- Removable right-hand skin of a 1585 mm long sweeper. Datum: x from its front, y from its centreline, z from the floor.
- Outer face y 400; a deck lies above z 592.5.
- Frame face y 398 with seven M5 nuts at z 580, from x 30.5 every 254 mm.
- A bar with its underside at z 57 has M5 threads at x 450, 800 and 1150, y 387.
- Tyres of 300 mm at x 160 and 1410, z 150; the front one steers and moves ±12 mm vertically.
- Overlay doors (x; z): A 57–745; 345–547. B 790–1507; 345–547. C 390–1205; 62–325.
- Hinges: A front, B and C rear. Their M4 screws sit 16 mm outside the door's edge, ±18 mm about z 397 and 490 (C: 112 and 263).
- Latch bolts, 18 mm wide, need 4.5 mm of catch. Tips: A (730, 442), B (805, 442), C (417, 190).

This skin is mostly openings, so it is one 2 mm S235 sheet, laser-cut, with a single bend. The bend turns a 22 mm flange under the bar. It stiffens the long lower edge and takes three screws from below; seven more hold the top.

The wheel arches have a 172 mm radius. That leaves 22 mm round the tyre, and 10 mm when the front wheel rises by 12.

Each doorway is 8 mm smaller than its door on three sides, so the door closes on the sheet, and 3 mm smaller at the hinges. At each latch a 36 mm wide tongue reaches into the doorway until it overlaps the bolt's tip by 4.5 mm, and the bolt catches behind it. The hinge holes are 5.4 mm, for pressed-in M4 nuts, because 2 mm of sheet holds too little thread. Hands reach through these openings, so the edges are chamfered by 0.3 mm before painting.

CAD program (CadQuery, mm):

```python
"""Lower side right."""

import cadquery as cq

SIDES = (-1, 1)
CLEAR = {3: 3.4, 4: 4.5, 5: 5.5, 6: 6.6, 8: 9, 10: 11, 16: 17.5}  # ISO 273 clearance holes
CLINCH = {4: (5.4, 7.9, 2), 5: (6.4, 8.7, 2), 6: (8.7, 11, 4)}  # self-clinching nuts: hole, body, height
LENGTH, HALF, SKIN = 1585, 400, 2
BELLY = 55
SEAM = 595
FRONT_HEM, REAR_HEM, ARCH_R = 285, 215, 172
SKIN_SCREW_Z = 580
SKIN_SCREWS = [LENGTH / 2 + 254 * k for k in range(-3, 4)]
SILL_W, SILL_Y, SILL_SCREWS = 22, 387, (450, 800, 1150)
DOOR_LAP, HINGE_LAP, DOOR_R = 8, 3, 8
FRONT_HATCH, REAR_HATCH, BATTERY_DOOR = (57, 745, 345, 547), (790, 1507, 345, 547), (390, 1205, 62, 325)
DOORS = {
    "Front service door": (FRONT_HATCH, 0, (397, 490), "Flush", (697, 442)),
    "Rear service door": (REAR_HATCH, 1, (397, 490), "Flush", (838, 442)),
    "Battery door": (BATTERY_DOOR, 1, (112, 263), "Flush", (450, 190)),
}
HINGE_HOLE = (16, 18)
LATCHES = {
    "Flush": ((72, 112, 4), (40, 76, 18), 33, [(0, -47), (0, 47)]),
}
BOLT_W = 18
BOLT_CATCH = 4.5
DECK_T = 2.5
TYRE_D = 300
AXLE_Z = TYRE_D / 2
FRONT_AXLE = 160
REAR_AXLE = 1410
THROUGH = -2 * HALF  # XZ workplanes face -y


def window(x0, x1, z0, z1, r=0):
    """A cutter through the skin, with its corners rounded to r."""
    block = cq.Workplane("XZ").moveTo(x0, z0).rect(x1 - x0, z1 - z0, centered=False).extrude(THROUGH)
    return block.edges("|Y").fillet(r) if r else block


def hinge_holes(door, leaf):
    """Screw holes of a door's hinges: leaf 1 on the door, -1 on the body."""
    box, edge, heights, _, _ = DOORS[door]
    return [(box[edge] + leaf * (1 - 2 * edge) * HINGE_HOLE[0], z + s * HINGE_HOLE[1]) for z in heights for s in SIDES]


def door_shape(door, inset=0):
    box, edge = DOORS[door][:2]
    x0, x1, z0, z1 = (v + s * (min(inset, HINGE_LAP) if k == edge else inset) for k, (v, s) in enumerate(zip(box, (1, -1, 1, -1))))
    return window(x0, x1, z0, z1, DOOR_R)


def doorway(door):
    """The opening behind a door, with the tongue that its latch bolt catches."""
    box, edge, _, kind, (x, z) = DOORS[door]
    tip = x + (1 - 2 * edge) * (LATCHES[kind][2] - BOLT_CATCH)
    return door_shape(door, DOOR_LAP).cut(window(*sorted((tip, box[1 - edge])), z - BOLT_W, z + BOLT_W, 4))


# bent sheet: skin and sill flange
panel = (
    cq.Workplane("YZ")
    .moveTo(HALF, SEAM - DECK_T)
    .lineTo(HALF, BELLY + 2 * SKIN)
    .tangentArcPoint((-2 * SKIN, -2 * SKIN))
    .lineTo(HALF - SILL_W, BELLY)
    .lineTo(HALF - SILL_W, BELLY + SKIN)
    .lineTo(HALF - 2 * SKIN, BELLY + SKIN)
    .tangentArcPoint((SKIN, SKIN))
    .lineTo(HALF - SKIN, SEAM - DECK_T)
    .close()
    .extrude(LENGTH)
)

# wheel arches, open at the bottom
arches = (
    cq.Workplane("XZ")
    .pushPoints([(FRONT_AXLE, AXLE_Z / 2), (REAR_AXLE, AXLE_Z / 2)])
    .slot2D(AXLE_Z + 2 * ARCH_R, 2 * ARCH_R, 90)
    .extrude(THROUGH)
)
panel = (
    panel.cut(arches)
    .cut(window(0, FRONT_AXLE, 0, FRONT_HEM))
    .cut(window(REAR_AXLE, LENGTH, 0, REAR_HEM))
)

for door in DOORS:
    panel = panel.cut(doorway(door)).cut(
        cq.Workplane("XZ").pushPoints(hinge_holes(door, -1)).circle(CLINCH[4][0] / 2).extrude(THROUGH)
    )

skin_holes = (
    cq.Workplane("XZ")
    .pushPoints([(x, SKIN_SCREW_Z) for x in SKIN_SCREWS])
    .circle(CLEAR[5] / 2)
    .extrude(THROUGH)
)
sill_holes = (
    cq.Workplane("XY", origin=(0, 0, BELLY))
    .pushPoints([(x, SILL_Y) for x in SILL_SCREWS])
    .circle(CLEAR[5] / 2)
    .extrude(2 * SKIN, both=True)
)

result = panel.cut(skin_holes).cut(sill_holes)
```
